The shaft centres a drone motor's bell and its propeller, and turns at up to 2,850 rpm. Heights run from the motor's mounting face toward the propeller, which hangs below in flight. That face is closed, so stay above 0.

Two 6002 bearings, bore 15, sit at 5 to 14 and 26 to 35. Plain sleeves fill the gap between their inner rings and the space from 35 to 43.5. The aluminium bell has a 15 mm bore from 43.5 to 53, then a recess 18.2 across up to its face at 55. The propeller's hub lies on that face and is centred by its 10 mm bore.

Thrust of 250 N presses the bell toward the mounting face. At rest about 1 kg of rotor hangs the other way and must not drop out. The bell gets hot, and rain gets in. Torque passes from bell to propeller directly. Make 600 a year.

With no torque to carry, the shaft has to run true and keep the rotor together. It is turned from 420 stainless, hardened against wear and ground on its seats.

The journal is 15.005, a light press in the bearings. Through the bell it grows to 15.04 for a firm press, with a 14.6 relief under the head so that the bell seats squarely.

Aluminium expands more than steel, so a hot bell loosens its press. An 18 mm head in the bell's recess keeps the bell on in any case. It ends 0.2 below the bell's face, so the propeller's hub rests on the bell and not on the head.

Thrust goes through the sleeve into the upper inner ring. A circlip in a 14.3 groove, just beyond the lower bearing, carries only the 10 N of hanging rotor.

A 9.97 spigot reaches 6 mm into the propeller's hub and centres it. The other end stops at 1.5, clear of the mounting face.

The part in FreeCAD (millimetres):

```python
"""Shaft."""

import FreeCAD as App
import Part
from FreeCAD import Vector

SHAFT_D = 15
LIP_Z = 5
CEILING_Z = 43.5
HUB_Z = 55
SPIGOT_D = 10


def about_z(profile):
    points = [Vector(d / 2, 0, a) for a, d in profile]
    face = Part.Face(Part.makePolygon([*points, points[0]]))
    return face.revolve(Vector(0, 0, 0), Vector(0, 0, 1), 360)


HEAD_D, HEAD_Z = 18, HUB_Z - 2  # the shaft's head keeps the bell on, however hot it runs
CLIP_D, CLIP_W, CLIP_Z, SHAFT_END = 14.3, 1.1, LIP_Z - 0.1, 1.5  # groove for circlip DIN 471 15 x 1
JOURNAL_D, PRESS_D, RELIEF_D, RELIEF_Z = SHAFT_D + 0.005, SHAFT_D + 0.04, SHAFT_D - 0.4, HEAD_Z - 1  # k5 for bearings 6002
SHAFT_OUT = [(SHAFT_END, SHAFT_D - 1), (SHAFT_END + 0.5, JOURNAL_D), (CLIP_Z - CLIP_W, JOURNAL_D), (CLIP_Z - CLIP_W, CLIP_D), (CLIP_Z, CLIP_D), (CLIP_Z, JOURNAL_D),
             (CEILING_Z, JOURNAL_D), (CEILING_Z, PRESS_D), (RELIEF_Z, PRESS_D), (RELIEF_Z, RELIEF_D), (HEAD_Z, RELIEF_D), (HEAD_Z, HEAD_D), (HUB_Z - 0.2, HEAD_D),
             (HUB_Z - 0.2, SPIGOT_D - 0.03), (HUB_Z + 5.5, SPIGOT_D - 0.03), (HUB_Z + 6, SPIGOT_D - 1)]

result = about_z([(SHAFT_END, 0), *SHAFT_OUT, (HUB_Z + 6, 0)])
Part.show(result)
```
